Push rod between a sliding carriage and the lever of a gripper's finger. Datum: the carriage's pin; the lever's pin is 71 mm away along the rod.

- Carriage: a blade 7.7 mm thick, centred on the rod, with an M3 pin. It reaches 3.7 mm ahead of the pin, and a wider part of it begins 3.2 mm behind the pin.
- Lever: 18.6 mm wide, centred, rounded to 3.8 mm radius about its M3 pin.
- The rod swings between 18 and 27 degrees to the carriage's path while the lever turns through 43 degrees.
- Force along the rod: 86 N steadily, 259 N if the servo stalls, push or pull.
- Neighbouring rods leave 36 mm of width. The column's surface is 8.3 mm below the carriage's pin.
- Outdoors, with dust and dew; no lubrication.
- Each hand has four, so 40 a year.

The two neighbours differ in width, so the rod is a fork at both ends: 8.2 mm inside at the blade and 19.2 mm at the lever, which leaves 0.25 and 0.3 mm a side. The outside flares from 17.2 to 26.6 mm in a smooth curve.

I print it in PA12 on its edge, so that both 3.3 mm pivot bores come out round and run freely on M3 screws.

It is 6 mm thick with round ends. The smallest section in plain pull is beside the lever's bores, where four strips of 1.35 x 3.7 mm carry a pull: 86 / 20 = 4.3 MPa, and 13 MPa at stall. That is low enough for printed nylon.

A window between the forks leaves two rails 2.8 mm wide and saves about 2 g. A round 3.5 mm bar with blended ends ties the rails together at mid-length.

CAD program (CadQuery, mm):

```python
"""Link. The origin is the carriage's pin; X runs to the lever's."""

import cadquery as cq

PIVOT_BORE = 3.3
SLOT_W = 8.2
LINK_L, LINK_T, LINK_W, FORK_W = 71, 6, 17.2, 26.6
LINK_SLOT, LINK_WINDOW, LINK_WINDOW_W, LINK_BAR_D, BAR_BLEND = 15.3, (20, 54), 11.6, 3.5, 1
LINK_FLARE, FORK_ROOT = (50.5, 61), 58.8
LUG_W = 18.6
FORK_GAP = LUG_W + 0.6

end, middle = LINK_T / 2, sum(LINK_WINDOW) / 2

# The plan runs past both ends; the side view rounds them off.
link = (
    cq.Workplane("XY")
    .moveTo(-2 * end, 0)
    .lineTo(-2 * end, LINK_W / 2)
    .lineTo(LINK_FLARE[0], LINK_W / 2)
    .spline([(LINK_FLARE[1], FORK_W / 2)], tangents=[(1, 0), (1, 0)], includeCurrent=True)
    .lineTo(LINK_L + 2 * end, FORK_W / 2)
    .lineTo(LINK_L + 2 * end, 0)
    .mirrorX()
    .extrude(end, both=True)
)
slot = cq.Workplane("XY").slot2D(2 * LINK_SLOT, SLOT_W).extrude(end, both=True)
window = (
    cq.Workplane("XY")
    .box(LINK_WINDOW[1] - LINK_WINDOW[0], LINK_WINDOW_W, LINK_T)
    .edges("|Z")
    .fillet(3.5)
    .translate((middle, 0, 0))
)
fork = (
    cq.Workplane("XY")
    .box(2 * (LINK_L - FORK_ROOT), FORK_GAP, LINK_T)
    .edges("|Z")
    .fillet(4)
    .translate((LINK_L, 0, 0))
)
side_view = (
    cq.Workplane("XZ")
    .pushPoints([(LINK_L / 2, 0)])
    .slot2D(LINK_L + LINK_T, LINK_T)
    .pushPoints([(0, 0), (LINK_L, 0)])
    .circle(PIVOT_BORE / 2)
    .extrude(FORK_W, both=True)
)
link = link.cut(slot).cut(window).cut(fork).intersect(side_view)

bar = (
    cq.Workplane("XZ", origin=(middle, (LINK_WINDOW_W + 1) / 2, 0))
    .circle(LINK_BAR_D / 2)
    .extrude(LINK_WINDOW_W + 1)
)
link = (
    link.union(bar)
    .edges("%CIRCLE")
    .filter(lambda e: abs(e.radius() - LINK_BAR_D / 2) < 1e-4)
    .fillet(BAR_BLEND)
)

for x, gap in ((0, SLOT_W), (LINK_L, FORK_GAP)):
    for side in (-1, 1):
        cone = cq.Solid.makeCone(
            PIVOT_BORE / 2 + 0.3,
            PIVOT_BORE / 2,
            0.3,
            cq.Vector(x, side * gap / 2, 0),
            cq.Vector(0, side, 0),
        )
        link = link.cut(cq.Workplane(obj=cone))

result = link
```
